A loose weight regulates a pressure cooker by resting on a steam seat, and this pin is what touches the seat. Depths are from the weight's top face.

- Weight: M6 × 1 thread from depth 2 to 8, above it a 6.5 mm relief, below it an open 10.3 mm bore.
- Seat: the sharp mouth of a 4 mm hole, at depth 12 when the weight rests. The weight lifts by up to 1.8 mm and must find the seat again by itself.
- The complete weight, 77 g, bears on the seat and must close it up to 60 kPa.
- A plastic grip, 17 mm across and 10 high, is moulded on the pin above the weight. It is pulled with up to 33 N and may be twisted.
- Steam at 125 °C; 30,000 a year.

The seat's depth must come out right without adjustment. So the pin has an 8 mm collar that screws down hard on the weight, and everything is measured from there.

The end is a cone of 60° included angle, narrowing to 1.5 mm. It touches the 4 mm mouth on a thin line at depth 12, which a small weight can seal. The tip reaches 2.2 mm into the hole, more than the 1.8 mm of lift, so it never leaves the hole and centres itself on the way down.

The M6 thread engages over the full 6 mm in the weight, and runs on down to the cone, at depth 10.3. If it ended at depth 9, just past the weight's thread, the pin could not be screwed in: the plain blank left above the cone is 5.35 mm thick, and the bore of the weight's thread is 5.15 mm at most. The thread's grooves run out on the cone where it is about 4.7 mm thick, clear of the 4 mm line that seals. Above the collar is a 10 mm head, 2.5 thick. The grip is moulded round it and cannot pull off over the shoulder; a knurl keeps it from turning.

Stainless 304 wire is cold headed, which favours small heads. The thread is rolled, and only the cone is ground.

The model, in OpenSCAD:

```openscad
// Weight pin. Origin under its collar, which is screwed down on the weight. Its cone closes the seat; its knurled head anchors the cap.

$fn = 96;

TUBE_TOP = 17;
SEAT_D = 4;
WEIGHT_H = 23.5;
WEIGHT_Z = 5.5;
PIN_D = 6;  // M6, with thread lock
PIN_BLANK = 5.35;
PIN_PLAIN = 1.5;
PIN_TIP_D = 1.5;
PIN_CONE = 30;
PIN_COLLAR_D = 8;
PIN_HEAD_D = 10;
PIN_HEAD_H = 2.5;
PIN_UP = 6;
PIN_FILLET = 0.4;

PIN_TIP = TUBE_TOP - WEIGHT_Z - WEIGHT_H - (SEAT_D - PIN_TIP_D) / 2 / tan(PIN_CONE);
PIN_THREAD = PIN_TIP + (PIN_D - PIN_TIP_D) / 2 / tan(PIN_CONE);  // down to the cone: a plain blank would not pass the weight's thread

module pin_section() {
    r = PIN_D / 2;
    blank = PIN_BLANK / 2;
    collar = PIN_COLLAR_D / 2;
    head = PIN_HEAD_D / 2;
    polygon([
        [0, PIN_TIP],
        [PIN_TIP_D / 2, PIN_TIP],
        [r, PIN_THREAD],
        [r, -PIN_PLAIN],
        [blank, -PIN_PLAIN],
        [blank, 0],
        [collar, 0],
        [collar, PIN_UP - PIN_HEAD_H],
        [head, PIN_UP - PIN_HEAD_H],
        for (a = [0 : 7.5 : 90])
            [head - PIN_FILLET + PIN_FILLET * cos(a), PIN_UP - PIN_FILLET + PIN_FILLET * sin(a)],
        [0, PIN_UP]
    ]);
}

rotate_extrude()
    pin_section();
```
